Each wheel of the robot has a round recess at its centre with screws that a fitter must reach now and then. Please design the cover for it. It should go on by hand, come off with a screwdriver, and stay on over kerbs.

Datum: the recess floor, outward positive.

- The recess is 70.8 mm across and 6 deep.
- Screw heads rise to 2.8 mm, all within 32 mm of the axis.
- The floor is 4 mm thick. Four slots at 90° pierce it, 12 mm wide, between radii 32.5 and 35.3. Behind them 13 mm is free.
- A groove for the screwdriver, 6 mm wide, opens into the recess from 3 mm up, midway between two slots.

The tyre's side stands at 10 mm, and the cover must stay behind it. Mud and washing are normal. 160 a year.

The slots in the floor invite a snap, so the cover has four fingers and no screws. Each is 10 mm wide, 1.2 thick and 12.5 long from the roof. Its barb catches 0.7 mm behind the slot's edge, and the slot leaves 1.3 mm for the finger to bend inward. Strain on passing is about 1.5 × 1.2 × 0.7/10² = 1.3 %, which PA12 takes repeatedly.

The barbs slope on both faces, so a pull releases them as a push engages them. Four notches, 6 mm wide and 2 high, lie between the fingers. Whichever way the cover goes on, one of them meets the groove for the screwdriver.

The skirt is 70 mm across and rests on the floor. The roof is 1.8 mm thick with its outer face at 7 mm, clear of the screws and 3 mm behind the tyre's side. Laser sintering makes the fingers without a mould.

CAD program (CadQuery, mm):

```python
"""Wheel cap. z points outward, and the recess floor lies at z = 30.

Its fingers snap behind that floor; their barbs are ramps both ways, so a screwdriver in the notch lifts it off.
"""

import math
import cadquery as cq

DRUM_FACE = 26
DISC_T = 4
CAP_D = 70
CAP_FACE = 36
FINGERS, FINGER_W, FINGER_T, FINGER_L, BARB = 4, 10, 1.2, 12.5, 0.7  # the cap's snap
PRY_W, PRY_H, PRY_AT = 6, 2, 33  # the notch that takes a screwdriver under the cap
FIT = 0.3


def at_fingers(points, width):
    """Revolves points (radius, z) over a width of the cap's rim, once for each finger."""
    arc = math.degrees(width / (CAP_D / 2))
    sector = cq.Workplane("XZ").polyline(points).close().revolve(arc, (0, 0, 0), (0, 1, 0))
    return [sector.rotate((0, 0, 0), (0, 0, 1), 360 * k / FINGERS - arc / 2) for k in range(FINGERS)]


r, foot, roof = CAP_D / 2, DRUM_FACE + DISC_T, CAP_FACE - 0.8
inner, barb, crest, tip = r - FINGER_T, r + FIT + BARB, DRUM_FACE - BARB - 0.1, roof - FINGER_L

cap = (
    cq.Workplane("XZ")
    .moveTo(0, roof)
    .lineTo(inner, roof)
    .lineTo(inner, foot)
    .lineTo(r, foot)
    .lineTo(r, CAP_FACE)
    .threePointArc((r - 1 + math.sqrt(0.5), CAP_FACE + math.sqrt(0.5)), (r - 1, CAP_FACE + 1))
    .lineTo(0, CAP_FACE + 1)
    .close()
    .revolve(360, (0, 0, 0), (0, 1, 0))
)
for gap in at_fingers([(inner - 1, foot), (r + 1, foot), (r + 1, roof), (inner - 1, roof)], FINGER_W + 3):
    cap = cap.cut(gap)
for finger in at_fingers(
    [(inner, roof), (inner, tip), (r, tip), (barb, crest - 0.4), (barb, crest), (r, crest + FIT + BARB), (r, roof)],
    FINGER_W,
):
    cap = cap.union(finger)

notches = (
    cq.Workplane(origin=(0, 0, PRY_AT))
    .polarArray(r, 45, 360, FINGERS)
    .rect(4 * FINGER_T, PRY_W)
    .extrude(PRY_H)
)

result = cap.cut(notches)
```
